- Front plate of a toaster's electrical bay; guests turn two knobs on it.
- Coordinates: x from the centre plane, y from the toaster's front, z from the counter.
- Front surface at y 20, between walls with inner faces at x ±94.
- Two rotary controls at x ±49, z 175: 10 mm threaded bush with a nut, and a 3 mm locating lug 10 mm to the right of each axis (+x).
- Pilot lamp with a 10 mm barrel at x -79, z 203.
- Tapping screws, 4.2 mm, come through the walls at y 32, z 150 and 188.
- Below: the base plate starts at y 43, z 130. An air intake box is screwed up from underneath at x ±66, y 31.
- Above: a deck lip hangs behind the panel at y 21, down to z 213.
- A printed label is glued over the front, so no fixing may show there.
- 3,000 a year.

With a label over the whole face, every fixing has to sit on a flange. I fold the panel from 1 mm stainless 304 with flanges on three sides.

The side flanges run back 20 mm along the walls. Their 3.2 mm holes take the tapping screws from outside, out of the guest's sight. The lower flange runs back 22.5 mm and stops 0.5 mm short of the base plate, closing the bay. It also has the two pilot holes for the intake box.

The top edge needs no fold. It rises to z 217, so the deck lip overlaps it by 4 mm from behind.

Each control has a 10.3 mm hole for its bush and a 3.4 mm hole for its lug. Without the second hole, only the nut's friction would stop the control from turning with the knob. All holes are laser cut in the flat blank, well clear of the bends.

CAD program (CadQuery, mm):

```python
"""Control panel."""

import cadquery as cq

T, R = 1, 1.5
B = R + T  # from a square corner to the start of its bend
FLANGE = 20
PILOT = 3.2
MOUTH = 94
BASE_Z = 130
DECK_Z = 223
PANEL_Y, PANEL_TOP, BASE_Y = 20, 217, 43
BOX_Y = 39
KNOB_X = 49
KNOB_Z = 175
LAMP_AT = (-79, 203)
BUSH_D = 10
LUG_X, LUG_D = 10, 3  # keeps a control from turning in the panel

CONTROLS = [(-KNOB_X, KNOB_Z), (KNOB_X, KNOB_Z)]
PANEL_SCREWS = [(PANEL_Y + 12, 150), (PANEL_Y + 12, 188)]
BOX_SCREWS = [(side * 66, BOX_Y - 8) for side in (1, -1)]

x, foot, top = MOUTH - B, BASE_Z + B, DECK_Z - 12

# the face and its lower flange
panel = (
    cq.Workplane("YZ")
    .moveTo(PANEL_Y, PANEL_TOP)
    .lineTo(PANEL_Y, foot)
    .tangentArcPoint((B, -B))
    .lineTo(BASE_Y - 0.5, BASE_Z)
    .lineTo(BASE_Y - 0.5, BASE_Z + T)
    .lineTo(PANEL_Y + B, BASE_Z + T)
    .tangentArcPoint((-R, R))
    .lineTo(PANEL_Y + T, PANEL_TOP)
    .close()
    .extrude(x, both=True)
)

# the side flanges, joined across the face
sides = (
    cq.Workplane("XY", origin=(0, 0, foot))
    .moveTo(-MOUTH, PANEL_Y + FLANGE)
    .lineTo(-MOUTH, PANEL_Y + B)
    .tangentArcPoint((B, -B))
    .lineTo(x, PANEL_Y)
    .tangentArcPoint((B, B))
    .lineTo(MOUTH, PANEL_Y + FLANGE)
    .lineTo(MOUTH - T, PANEL_Y + FLANGE)
    .lineTo(MOUTH - T, PANEL_Y + B)
    .tangentArcPoint((-R, -R))
    .lineTo(-x, PANEL_Y + T)
    .tangentArcPoint((-R, R))
    .lineTo(-MOUTH + T, PANEL_Y + FLANGE)
    .close()
    .extrude(top - foot)
)
panel = panel.union(sides)

# controls and lamp
back = cq.Workplane("XZ", origin=(0, PANEL_Y + 2 * T, 0))
bushes = back.pushPoints(CONTROLS + [LAMP_AT]).circle((BUSH_D + 0.3) / 2).extrude(3 * T)
lugs = (
    cq.Workplane("XZ", origin=(0, PANEL_Y + 2 * T, 0))
    .pushPoints([(cx + LUG_X, cz) for cx, cz in CONTROLS])
    .circle((LUG_D + 0.4) / 2)
    .extrude(3 * T)
)

# screws through both side flanges and the lower flange
panel_screws = (
    cq.Workplane("YZ")
    .pushPoints(PANEL_SCREWS)
    .circle(PILOT / 2)
    .extrude(MOUTH + T, both=True)
)
box_screws = (
    cq.Workplane("XY", origin=(0, 0, BASE_Z - T))
    .pushPoints(BOX_SCREWS)
    .circle(PILOT / 2)
    .extrude(3 * T)
)

result = panel.cut(bushes).cut(lugs).cut(panel_screws).cut(box_screws)
```
